- Loose core that keeps a torsion spring centred on the pivot of a hand clamp.
- Datum: pivot axis, midway between the ears.
- The coil's bore is 20.8 mm with the clamp shut and shrinks to 20.5 mm with it fully open; it must never bind on the core.
- The ears on either side have faces 29.2 mm apart and swing 23°.
- An 8 mm pivot pin with a 5 mm leading tail is pushed through from one end, unseen, after spring and core are in place.
- It carries only the spring's sideways shift. No current needs to pass through it.
- Water and solvent splashes.
- 6,000 a year, put in either way round.

This is a spacer with light loads, so plain acetal rod does. It does not rust, and it slides against wire and pin. It is sawn to length, drilled and countersunk.

The 19 mm diameter leaves 1.5 mm in the wound coil's bore, so the spring can tighten freely. At 28.5 mm long it has 0.7 mm of play between the ears and does not brake the lever.

The bore is 8.2 mm for the 8 mm pin. Resting loose in the coil, the core can sit up to 0.9 mm off the axis when the pin arrives. The 5 mm tail still enters the bore with 0.7 mm to spare, but the 8 mm shank behind it would foul the bore's edge by up to 0.8 mm. Both ends therefore have a 90° countersink, 11 mm wide, which catches the shank and leads it in. With both ends alike, it cannot be fitted the wrong way round.

The part in CadQuery (millimetres):

```python
"""Spring arbor."""

import cadquery as cq

PIVOT_HOLE = 8.2
ARBOR_D, ARBOR_MOUTH, ARBOR_L = 19, 11, 28.5

arbor = cq.Workplane("XY").cylinder(ARBOR_L, ARBOR_D / 2)
for end in (">Z", "<Z"):
    arbor = arbor.faces(end).workplane().cskHole(PIVOT_HOLE, ARBOR_MOUTH, 90)

result = arbor
```
